We need the driven pulley for the crank of a microplate shaker. It must also balance the platform: 0.94 kg circles at 1.5 mm from the shaft's axis, at up to 1,600 rpm.

Heights are from the pulley's underside.

- Shaft: 15.97 mm diameter. It has a flat 7 mm from the axis, 6 mm long and centred at 9 mm height. The flat faces the same way as the crank's throw.
- Belt: round, 3 mm, polyurethane, its middle at 3.5 mm height. The pitch diameter is 75 mm; the motor's pulley has 35 mm.
- Torque: 0.08 N m at most.
- Room: a casting lies 1.5 mm below the underside, and a bearing housing circles 15 mm above it. The motor's pulley limits the radius to 50 mm.

The pulley must come off for service, and must go back at the same angle. We need 2,000 a year.

The load to cancel is 940 g × 1.5 mm = 1,410 g mm, on the throw's side. Rather than add a weight opposite, I take metal away on that side.

Three 19 mm holes go through the 13 mm thickness at radius 23 mm, at 0° and ±58° from the throw. Each removes 29 g, so together they give 29 × 23 × 2.06 = about 1,370 g mm. The set screw's access hole through the rim adds some 30. This needs steel: in aluminium the same three holes would give about 470.

The pulley is turned to 78 mm from free-cutting steel bar, drilled and zinc coated. Webs of at least 3 mm remain between the holes and under the groove.

The belt wedges on the V groove's 20° flanks, clear of its floor.

An M4 set screw on the shaft's flat carries the torque and fixes the weight's angle. A key reaches it through the middle balance hole.

CAD program (CadQuery, mm):

```python
"""Weighted pulley."""

from math import cos, radians, sin, tan
import cadquery as cq

ECCENTRIC_D = 16
BELT_D = 3
BIG_PITCH = 75
PULLEY_T = 13
GROOVE_Z = 3.5
SET_SCREW_Z = 9
GROOVE_FLANK, GROOVE_FLOOR = 20, 2
BALANCE_D, BALANCE_R, BALANCE_ANGLES = 19, 23, (-58, 0, 58)  # drilled on the throw's side: 1400 g mm against 0.94 kg in orbit
EDGE_BREAK = 0.4


def slope(angle):
    return tan(radians(angle))


def polar(r, angle):
    return r * cos(radians(angle)), r * sin(radians(angle))


def groove_half(r):
    """Half the width of the V groove, r outside the belt's middle."""
    return (BELT_D / 2 / sin(radians(GROOVE_FLANK)) + r) * slope(GROOVE_FLANK)


def pulley(pitch, bore, hub):
    """A pulley for the round belt, with an M4 set screw in the hub, reached from the rim along +x."""
    body = (
        cq.Workplane("XY")
        .circle(pitch / 2 + BELT_D / 2)
        .extrude(PULLEY_T)
        .edges("%CIRCLE")
        .chamfer(EDGE_BREAK)
        .faces(">Z")
        .workplane(origin=(0, 0, 0))
        .hole(bore)
    )
    groove = (
        cq.Workplane("XZ")
        .polyline([(pitch / 2 + r, GROOVE_Z + s * groove_half(r)) for r, s in ((-GROOVE_FLOOR, -1), (BELT_D, -1), (BELT_D, 1), (-GROOVE_FLOOR, 1))])
        .close()
        .revolve(360, (0, 0, 0), (0, 1, 0))
    )
    screw = cq.Workplane("YZ", origin=(0, 0, SET_SCREW_Z)).circle(2).extrude(hub)
    access = cq.Workplane("YZ", origin=(hub, 0, SET_SCREW_Z)).circle(2.25).extrude(pitch)
    return body.cut(groove).cut(screw).cut(access)


result = (
    pulley(BIG_PITCH, ECCENTRIC_D, BALANCE_R)
    .faces(">Z")
    .workplane(origin=(0, 0, 0))
    .pushPoints([polar(BALANCE_R, a) for a in BALANCE_ANGLES])
    .hole(BALANCE_D)
)
```
